Inside a vacuum chamber, a fixed tube carries the front bearing of a long turning shaft. Positions run forward from the housing shoulder on which the tube seats.

- Housing nose: 37 mm pilot up to 4 mm, then M36x1 from 6 to 13 mm.
- Bearing carrier: 36 mm outside, from 137 to 165 mm, held by two countersunk M3 screws at 143 mm on opposite sides.
- Turning cap, 40 mm across: starts at 167 mm and must not touch.
- Turning parts inside reach 14.5 mm from the axis.
- Load: 36 N sideways at 159 mm; it should move less than 0.01 mm.
- Vacuum inside and out; the inside must pump down through the region near 27 mm.
- Comes off for service.
- Diameter under 41 mm: a fixed block with a 41 mm bore slides over the tube from the front, and surrounds its first 16 mm.
- 200 a year.

Stiffness is easily had from a thin wall of large diameter. With 40 mm outside and a 34.925 mm bore, 36 N at 159 mm bends the tube by 36 × 159³ / (3 × 193,000 × 52,600) = 0.0048 mm. The bore clears the turning parts by 3 mm.

It is turned from 304, each half bored from its own end, because both ends need close bores: 37 mm for the pilot and 36 mm for the carrier. The pilot aligns the tube; the M36x1 thread only holds it. A 2.5 mm relief ends the thread. The wall is thinnest over the pilot, at 1.5 mm.

The tube is 166.4 mm long, which leaves 0.6 mm to the cap. Two 4 mm holes at 27.5 mm, opposite each other, let the inside pump down, and a pin spanner grips in them to unscrew the tube. Vacuum grease on the thread keeps it from galling on the housing, which is of 304 too. The M3 screws are countersunk just below the surface, in a 2 mm wall.

The model, in CadQuery:

```python
"""Output tube.

The solid's origin is at the housing shoulder, with z forward. The stations (_AT and _END) count from 3 mm behind it.
"""

import math
import cadquery as cq

CLEAR = {2.5: 2.9, 3: 3.4, 4: 4.5, 6: 6.6}
PORT_AT = 30.5
PILOT_END = 3
SPIGOT_D = 37
SPIGOT_END = 7
NOSE_THREAD = 36
NOSE_END = 16
TUBE_D, TUBE_BORE, TUBE_END, TUBE_SEAM = 40, 34.925, 169.4, 0.9
CARRIER_AT = 140
CARRIER_D = 36
TUBE_SCREW_AT, TUBE_SCREW_ANGLES = 146, (60, 240)
TUBE_VENT_D = 4  # two holes vent the inside of the tube, and take a pin spanner
SUNK_D = 5.5
SUNK_DOWN = 0.2
TUBE_LONG, TUBE_THREAD, TUBE_RELIEF = TUBE_END - PILOT_END, (SPIGOT_END - PILOT_END, NOSE_END - PILOT_END), (36.4, 2.5)
TUBE_OUTSIDE = [
    (TUBE_D / 2 - 0.3, 0),
    (TUBE_D / 2, 0.3),
    (TUBE_D / 2, TUBE_LONG - TUBE_SEAM),
    (TUBE_D / 2 - TUBE_SEAM, TUBE_LONG),
]
TUBE_ROOT_BORE = [
    (SPIGOT_D / 2 + 0.4, 0),
    (SPIGOT_D / 2, 0.4),
    (SPIGOT_D / 2, TUBE_THREAD[0] + 0.5),
    (NOSE_THREAD / 2, TUBE_THREAD[0] + 0.5),
    (NOSE_THREAD / 2, TUBE_THREAD[1] + 1),
    (TUBE_RELIEF[0] / 2, TUBE_THREAD[1] + 1),
    (TUBE_RELIEF[0] / 2, TUBE_THREAD[1] + 1 + TUBE_RELIEF[1]),
    (TUBE_BORE / 2, TUBE_THREAD[1] + 1 + TUBE_RELIEF[1]),
]
TUBE_NOSE_BORE = [
    (TUBE_BORE / 2, CARRIER_AT - PILOT_END),
    (CARRIER_D / 2, CARRIER_AT - PILOT_END),
    (CARRIER_D / 2, TUBE_LONG - 0.4),
    (CARRIER_D / 2 + 0.4, TUBE_LONG),
]


def polar(r, angle):
    return r * math.cos(math.radians(angle)), r * math.sin(math.radians(angle))


def radial(angle, r, z):
    """A workplane that faces outward at that angle, r from the axis; its x runs along the axis."""
    return cq.Workplane(cq.Plane(origin=(*polar(r, angle), z), xDir=(0, 0, 1), normal=(*polar(1, angle), 0)))


tube = (
    cq.Workplane("XZ")
    .polyline(TUBE_OUTSIDE + (TUBE_ROOT_BORE + TUBE_NOSE_BORE)[::-1])
    .close()
    .revolve(360, (0, 0, 0), (0, 1, 0))
)
for angle in TUBE_SCREW_ANGLES:
    tube = tube.copyWorkplane(radial(angle, TUBE_D / 2, TUBE_SCREW_AT - PILOT_END)).cskHole(
        CLEAR[3], SUNK_D + 2 * SUNK_DOWN, 90, depth=TUBE_D / 4
    )
vents = radial(TUBE_SCREW_ANGLES[0], 0, PORT_AT - PILOT_END).circle(TUBE_VENT_D / 2).extrude(TUBE_D, both=True)

result = tube.cut(vents)
```
